A depth gauge needs its sliding, graduated member. The tip touches the bottom of the hole; lengths run from the tip.

- Travel: 0 to 150 mm through a guide 61.5 mm long, which must stay filled. Leave something to grip behind it.
- Guide: a slot 3.04 mm high, for a member 10 mm wide. Lips cover 2.3 mm of each front edge and must not rub the scale. The slot's inner corners aren't ground sharp.
- Vernier: on the lip over the fixed wall, 20 parts over 39 mm, its zero 8.5 mm behind the guide's front face.
- Opposite edge: a spring leaf presses with 14 N. With the slot empty it bows inward, and the member, entering tip first from behind, must push it aside.
- Loads: 170 N clamping across the width, 20 N on the tip.
- Reach: 12 mm holes at full depth; round pockets 7 mm across, 4 mm deep.
- Surroundings: hardened steel and coolant; 48 HRC or more. The lines are to be cut before hardening, with an allowance for the steel's growth, not laser-marked afterwards.
- Quantity: 3,000 a year, without dies.

Full depth plus the guide takes 211.5 mm, so a length of 227 mm leaves 15.5 mm to hold. The section of 10 × 3 mm passes a 10.3 mm hole.

I use 420 stainless, laser-cut, milled, engraved, hardened through and then ground all round. The lines are V-grooves 0.12 mm deep, since they have to be there before the steel is hard. The model has their finished spacing; they are engraved closer together by the steel's growth, measured first on a hardened trial strip. They start 8.5 mm from the tip, like the vernier, and run for 190 mm, because at full depth the last vernier line meets line 189.

The scale lies 0.05 mm below two rails 1.3 mm wide, and only these touch the lips. Chamfers of 0.4 mm along the edges clear the slot's corners.

One corner of the tip is cut away, leaving a nose 5 mm wide for the small pockets. A 1.5 mm radius at the notch's root guards against quench cracks. The notch is on the leaf's side, and its shoulder has to ride up the bowed leaf. A square outer corner there can catch on the leaf or scrape it, so the shoulder has a 0.5 mm chamfer as a lead-in.

The model, in CadQuery:

```python
"""Beam. Origin: on the back face, at the tip's end, midway across the full width BEAM_W (a corner of the nose)."""

from math import radians, tan
import cadquery as cq

BEAM_L, BEAM_W = 227, 10
BEAM_T = 3  # thickness
TIP_W, NOTCH_L, NOTCH_R = 5, 5, 1.5
RAIL_W = 1.3  # raised rails keep the lips off the scale
BEAM_CHAMFER = 0.4  # clears what the grinding wheel leaves in the slot's corners
LEAD_IN = 0.5  # on the shoulder that presses the leaf aside as the beam goes in
RECESS = 0.05  # depth of the scale below the rails
ZERO = 8.5  # from the tip to the scale's zero line, and from the guide's front face to the vernier's
SCALE_L, SCALE_Y = 190, -3
SCALE_SHORT, SCALE_LONG, SCALE_GROUP = 3, 3.8, 5
TICK_DEPTH, TICK_ANGLE = 0.12, 60


def ticks(length, step, divisions):
    """A row of V-grooves along +x, sunk into the plane z = 0; each runs from y = 0 to y = length."""
    half = TICK_DEPTH * tan(radians(TICK_ANGLE / 2))
    groove = (
        cq.Workplane("XZ")
        .polyline([(0, -TICK_DEPTH), (2 * half, TICK_DEPTH), (-2 * half, TICK_DEPTH)])
        .close()
        .extrude(-length)
        .val()
    )
    return (
        cq.Workplane("XY")
        .rarray(step, 1, divisions + 1, 1, center=False)
        .eachpoint(lambda loc: groove.moved(loc))
    )


beam = (
    cq.Workplane("XY")
    .polyline([
        (0, -BEAM_W / 2),
        (BEAM_L, -BEAM_W / 2),
        (BEAM_L, BEAM_W / 2),
        (NOTCH_L, BEAM_W / 2),
        (NOTCH_L, TIP_W - BEAM_W / 2),
        (0, TIP_W - BEAM_W / 2),
    ])
    .close()
    .extrude(BEAM_T)
)
root = (NOTCH_L, TIP_W - BEAM_W / 2, BEAM_T / 2)
beam = beam.edges(cq.selectors.NearestToPointSelector(root)).fillet(NOTCH_R)
shoulder = (NOTCH_L, BEAM_W / 2, BEAM_T / 2)
beam = beam.edges(cq.selectors.NearestToPointSelector(shoulder)).chamfer(LEAD_IN)
beam = beam.edges("|X and (<Y or >Y)").chamfer(BEAM_CHAMFER)

recess = (
    cq.Workplane("XY", origin=(BEAM_L / 2, 0, BEAM_T))
    .rect(BEAM_L, BEAM_W - 2 * RAIL_W)
    .extrude(-RECESS)
)
scale_origin = (ZERO, SCALE_Y, BEAM_T - RECESS)
result = (
    beam.cut(recess)
    .cut(ticks(SCALE_SHORT, 1, SCALE_L).translate(scale_origin))
    .cut(ticks(SCALE_LONG, SCALE_GROUP, SCALE_L // SCALE_GROUP).translate(scale_origin))
)
```
